Two identical posts hold the carrying grip of a pool robot above its rear edge. All sizes are in mm from the grip's axis.

- The grip is a tube 27 across, which must not turn or slip out.
- The post stands on a flat deck 73 below. Two 4.2 mm screws come up through the deck, 10.5 and 47.5 ahead of the axis.
- It rises through a slot in the shell, 22 wide, from 19 to 1 ahead of the axis. Further ahead, under the shell, there is 17.5 of height above the deck and 22.8 between two ribs.
- The whole robot may hang from the grip: 150 N rearward, shared by both posts.
- It lives in sun and chlorinated water, and wet hands touch it.
- 20,000 posts a year.

With 75 N acting 73 mm above the deck, each post is a cantilever, and its foot has to run forward because the slot leaves no room behind. The toe reaches 54.5 mm ahead of the grip's axis, which spreads the two screws 37 mm apart. The foot is 17 mm high, so the screws get deep bosses.

ASA stands the sun, and injection moulding suits the shape. The post is 21 mm wide, hollowed from both sides to a 3 mm web with edges 2.4 to 3.4 mm thick. Just above the foot this section sees about 7 MPa (75 N x 53 mm over 575 mm³).

The ring round the grip is 35 mm across with a 27.1 mm bore, in which the grip is cemented. The mould parts on the middle plane, and a slide forms the sole and screw holes. Outer edges are rounded 1.4 mm for the hand.

The part in build123d (millimetres):

```python
"""Handle post. X runs to the rear and Y upward from the grip's axis.

The constants keep the robot's own measures: DECK_Z, GRIP_Z and the second of POST_KNEE are heights
above the floor; POST_FRONT, FOOT_Y and POST_SCREWS_Y run rearward from the robot's middle.
"""

import math
from build123d import *

DRAFT = 1.0
SLIM_DRAFT = 0.6  # screw holes
BOSS_D = 8.6
PILOT = 3.3
CEMENT = 0.1  # play of cemented seats
DECK_Z, DECK_T = 147, 3
DECK_TOP = DECK_Z + DECK_T
POST_W = 21
POST_FRONT = 172
POST_DEPTH = 14
POST_KNEE = (16, 187)
POST_ROUND = 1.4
GRIP_D = 27
GRIP_Z = 223
POST_RING_R = 17.5
GRIP_Y = POST_FRONT + POST_RING_R
FOOT_Y, FOOT_H, POST_SCREWS_Y = 135, 17, (142, 179)


def run(length, angle=DRAFT):
    """How far a drafted face moves over its length."""
    return abs(length) * math.tan(math.radians(angle))


def peg(d, z0, z1, angle=DRAFT):
    """A round post on Z, d across at z0, narrowing toward z1."""
    plane = Plane((0, 0, z0), (1, 0, 0), (0, 0, z1 - z0))
    if not angle:
        return Solid.make_cylinder(d / 2, abs(z1 - z0), plane)
    return Solid.make_cone(d / 2, d / 2 - run(z1 - z0, angle), abs(z1 - z0), plane)


def ruled(*wires):
    return Solid.make_loft(wires, ruled=True)


def oblong(w, l, r, z):
    x, y, k = w / 2, l / 2, r * (1 - math.sqrt(0.5))
    if not r:
        return Wire.make_polygon([(x, y, z), (-x, y, z), (-x, -y, z), (x, -y, z)])
    corner = [(x, y - r), (x - k, y - k), (x - r, y)]
    arcs = [Edge.make_three_point_arc(*[(sx * a, sy * b, z) for a, b in corner[:: sx * sy]]) for sx, sy in ((1, 1), (-1, 1), (-1, -1), (1, -1))]
    return Wire([e for a, b in zip(arcs, arcs[1:] + arcs) for e in (a, Edge.make_line(a @ 1, b @ 0))])


def pad(w, l, r, z0, z1, angle=DRAFT):
    """A block on Z with round corners, w by l at z0, narrowing toward z1."""
    if not angle:
        return Solid.extrude(Face(oblong(w, l, r, z0)), (0, 0, z1 - z0))
    less = run(z1 - z0, angle)
    return ruled(oblong(w, l, r, z0), oblong(w - 2 * less, l - 2 * less, r and max(r - less, 0.3), z1))


def polar(r, angle, z=0):
    return Vector(r * math.cos(math.radians(angle)), r * math.sin(math.radians(angle)), z)


front, sole, toe = POST_FRONT - GRIP_Y, DECK_TOP - GRIP_Z, FOOT_Y - GRIP_Y
heel, knee, half = front + POST_DEPTH, (front + POST_KNEE[0], POST_KNEE[1] - GRIP_Z), POST_W / 2
with BuildPart() as post:
    with BuildSketch():
        Polygon((front + 0.1, 0), (front + 0.1, sole + FOOT_H), (toe, sole + FOOT_H), (toe, sole - 2), (heel, sole - 2), knee, tuple(polar(POST_RING_R - 0.1, -28))[:2], align=None)
    extrude(amount=half, taper=DRAFT)
    add(peg(2 * POST_RING_R, 0, half))
    fillet(post.faces().sort_by(Axis.Z)[-1].edges(), POST_ROUND)
    with BuildSketch(Plane.XY.offset(half)):  # the recess in the side
        Polygon((front + 2.5, -4), (front + 2.5, sole + FOOT_H + 1), (heel - 2.4, sole + FOOT_H + 1), (knee[0] - 2.6, knee[1] + 0.6), (13, -7), align=None)
        Circle(POST_RING_R - 0.7, mode=Mode.SUBTRACT)
    recess = extrude(amount=1.5 - half, taper=DRAFT, mode=Mode.PRIVATE)
    add(recess, mode=Mode.SUBTRACT)
    with Locations(((toe + heel) / 2, sole + FOOT_H / 2)):
        add(pad(heel - toe - 5.4, FOOT_H - 5, 0, half, 1.5), mode=Mode.SUBTRACT)
    add(Pos(0, sole - 5) * pad(120, 10, 0, 0, half, 0), mode=Mode.SUBTRACT)
    add(peg(GRIP_D + CEMENT, 0, half, -DRAFT), mode=Mode.SUBTRACT)
    mirror(about=Plane.XY)
    with Locations(*[Location((y - GRIP_Y, sole), (-90, 0, 0)) for y in POST_SCREWS_Y]):
        add(peg(BOSS_D, 1, FOOT_H - 1, 0))
        add(peg(PILOT, 0, FOOT_H - 2, SLIM_DRAFT), mode=Mode.SUBTRACT)

result = post.part
```
